An oak-framed mirror door gets a rose ornament in the lower left corner of its opening, to make a rectangular mirror look eight-sided. We need 200 a year, without hand carving.

- The opening's edges meet at a right angle; it is 217 wide.
- Behind the frame's face, seats are cut along both edges. They start 8 back, are 5 wide, and run 46 from the corner with 2 mm end radii.
- The glass comes later, from behind, with its front 12.6 behind the frame's face. The ornament must not touch it.
- The ornament carries no load beyond a cleaning cloth, but it must not come loose in steam.
- It should stand out from the oak by its colour, and must not snag a cloth.

Cutting off the corner at 45 degrees gives the eight-sided look, so the piece is a triangle with 54 mm short edges, a quarter of the opening's width. It is cherry, redder than oak, mitred from strip with the grain along the long edge.

At 11 thick and set 1 mm below the frame's face, it ends 0.6 mm short of the glass. A flange 4 x 4 runs 42 mm along each short edge at the back. Glued into the seats from behind, it can't fall out forwards.

The rose is 20 router strokes: 12 with a 90 degree V cutter, which dives and rises so that each line ends in a point, and 8 with ball cutters of 4 and 6 mm. None goes deeper than 2 mm and none is undercut, so a three-axis router can cut them all. The long edge is rounded to 3 mm for the cloth, and the short edges have a 0.8 mm bevel.

CAD program (CadQuery, mm):

```python
"""Rose corner; the origin is its square corner at the front, 1 behind the frame's face, and z points to the front."""

import math

import cadquery as cq

BOARD = 11
FIT = 0.2  # tolerance for picking the flange's inside corners
CORNER, CORNER_BEVEL, CORNER_ROUND = 54, 0.8, 3
FLANGE, FLANGE_L, FLANGE_R = 4, 42, 3  # along both short edges; it lies in a seat of the frame, ahead of the glass
CUT_DEEP = {4: 1.7, 6: 2}  # by the ball cutter's diameter
FLUTE_END = 0.5  # the share of its depth that a flute has left where it ends
VEIN_DEEP, VEIN_SLIM, VEIN_OUT = 1.8, 8, 0.2  # greatest depth, least length to depth, and the cutter's height at both ends
ROSE = {
    "V": [[(2, 49), (7.5, 40), (2, 31.5)], [(2, 44), (2.5, 35)], [(16.5, 36.5), (15.5, 27.5), (9, 22.5)], [(13.5, 24), (22.5, 20.5), (31, 22.5)],
          [(4.5, 23.5), (19, 16.5), (34.5, 19)], [(34, 17), (31.5, 9), (36, 1)], [(20, 6.5), (31, 6)], [(15, 3), (33, 2.5)],
          [(1, 9.5), (9, 7.5), (15, 1)], [(1, 24.5), (6, 28.5), (12, 27)], [(2, 21.5), (5, 14), (13, 11.5)], [(21, 15), (21, 7.5)]],
    4: [[(11, 39), (12, 30)], [(16, 12), (16.5, 7)], [(26.5, 13), (26.5, 9.5)], [(38, 12), (39.5, 3)], [(44, 6), (47, 2.5)], [(9.5, 16.5)]],
    6: [[(21.5, 26.5), (19.5, 30)], [(5, 4), (8, 3)]],
}
UP = cq.Vector(0, 0, 1)


def flute_path(d, points):
    """Where the tip of the ball cutter goes."""
    return [cq.Vector(x, y, -CUT_DEEP[d] * share) for (x, y), share in zip(points, (1, FLUTE_END))]


def flute(d, points):
    """The room that a ball cutter sweeps along one stroke."""
    r = d / 2
    centres = [tip + UP * r for tip in flute_path(d, points)]
    if len(centres) == 1:
        return cq.Workplane("XY").sphere(r).translate(centres[0])
    start, end = centres
    way = end - start
    run, bow = way.Length, r * math.sqrt(0.5)
    return (
        cq.Workplane(cq.Plane(origin=start, xDir=way, normal=way.cross(UP)))
        .moveTo(-r, 0)
        .threePointArc((-bow, bow), (0, r))
        .lineTo(run, r)
        .threePointArc((run + bow, bow), (run + r, 0))
        .close()
        .revolve(360, (0, 0, 0), (1, 0, 0))
    )


def vein_path(points):
    """Places and headings of the V cutter's point, which dives toward the middle of the stroke and rises again."""
    points = [cq.Vector(x, y, 0) for x, y in points]
    path = cq.Edge.makeLine(*points) if len(points) == 2 else cq.Edge.makeThreePointArc(*points)
    dive = min(VEIN_DEEP, path.Length() / VEIN_SLIM) + VEIN_OUT
    return [
        (path.positionAt(t) + UP * (VEIN_OUT - dive * 4 * t * (1 - t)), path.tangentAt(t))
        for t in (0, 0.25, 0.5, 0.75, 1)
    ]


def vein(points):
    """The room that a 90 degree V cutter sweeps along one stroke."""
    sections = []
    for tip, way in vein_path(points):
        high, across = 2 * VEIN_OUT - tip.z, way.cross(UP)
        sections.append(cq.Wire.makePolygon([tip, tip + (across + UP) * high, tip + (UP - across) * high], close=True))
    return cq.Workplane(obj=cq.Solid.makeLoft(sections))


pattern = ROSE

part = (
    cq.Workplane("XY")
    .polyline([(0, 0), (CORNER, 0), (0, CORNER)])
    .close()
    .extrude(-BOARD)
    .edges(cq.selectors.NearestToPointSelector((CORNER / 2, CORNER / 2, 0)))
    .fillet(CORNER_ROUND)
)
for plane, run in (("XZ", -CORNER), ("YZ", CORNER)):  # a bevel along each short edge
    part = part.cut(cq.Workplane(plane).polygon(4, 2 * CORNER_BEVEL).extrude(run))

flange = (
    cq.Workplane("XY", origin=(0, 0, -BOARD))
    .polyline([(-FLANGE, -FLANGE), (FLANGE_L, -FLANGE), (FLANGE_L, 0), (CORNER, 0), (0, CORNER), (0, FLANGE_L), (-FLANGE, FLANGE_L)])
    .close()
    .extrude(FLANGE)
    .edges("|Z")
    .filter(lambda e: abs(e.Center().x + e.Center().y - FLANGE_L) < FIT)
    .fillet(FLANGE_R)
)
part = part.union(flange)

for cutter, strokes in pattern.items():
    for points in strokes:
        part = part.cut(vein(points) if cutter == "V" else flute(cutter, points))

result = part
```
